On its trailer, a small unmanned helicopter is held at the front by two straps, one to an eye on each front leg, which makes 80 eyes a year. The leg is an aluminium tube of 30 mm; the eye is welded to its front with its middle 52 mm above the foot's centre, and must stay clear of the foot's own weld at 22 mm. The strap's hook is 25 mm wide and 8 mm thick and pulls with 200 N, forwards or down along the leg, in all weathers.

A plain U of 6 mm round wire is all the hook needs. The two ends stand 40 mm apart, which leaves an opening 34 mm wide and 31 mm deep for the 25 mm hook. The lower end's edge is then 29 mm above the foot's centre, 7 mm clear of the foot's weld.

I choose 5052 because it bends and welds well to the aluminium leg. Welding softens it to roughly 90 MPa yield. The worst pull is along the leg: it bends each end with about 1.45 N m, or 68 MPa in the 6 mm section, so it holds. The bend radius of 20 mm is over three wire diameters, gentle enough for this temper. Straight ends of 14 mm carry the bend clear of the tube. The eye is painted together with the leg after welding.

CAD program (CadQuery, mm):

```python
"""Tie-down eye at a front foot.

The origin lies on the front of the leg's tube, 52 mm above the foot's centre; x runs back into the tube and z up along the leg.
"""

import cadquery as cq

HOOK_WIRE = 6
HOOK_RADIUS = 20
HOOK_LEG = 14

path = (
    cq.Workplane("XZ")
    .moveTo(0, -HOOK_RADIUS)
    .lineTo(-HOOK_LEG, -HOOK_RADIUS)
    .threePointArc((-HOOK_LEG - HOOK_RADIUS, 0), (-HOOK_LEG, HOOK_RADIUS))
    .lineTo(0, HOOK_RADIUS)
)

hook = (
    cq.Workplane("YZ", origin=(0, 0, -HOOK_RADIUS))
    .circle(HOOK_WIRE / 2)
    .sweep(path)
)

result = hook
```
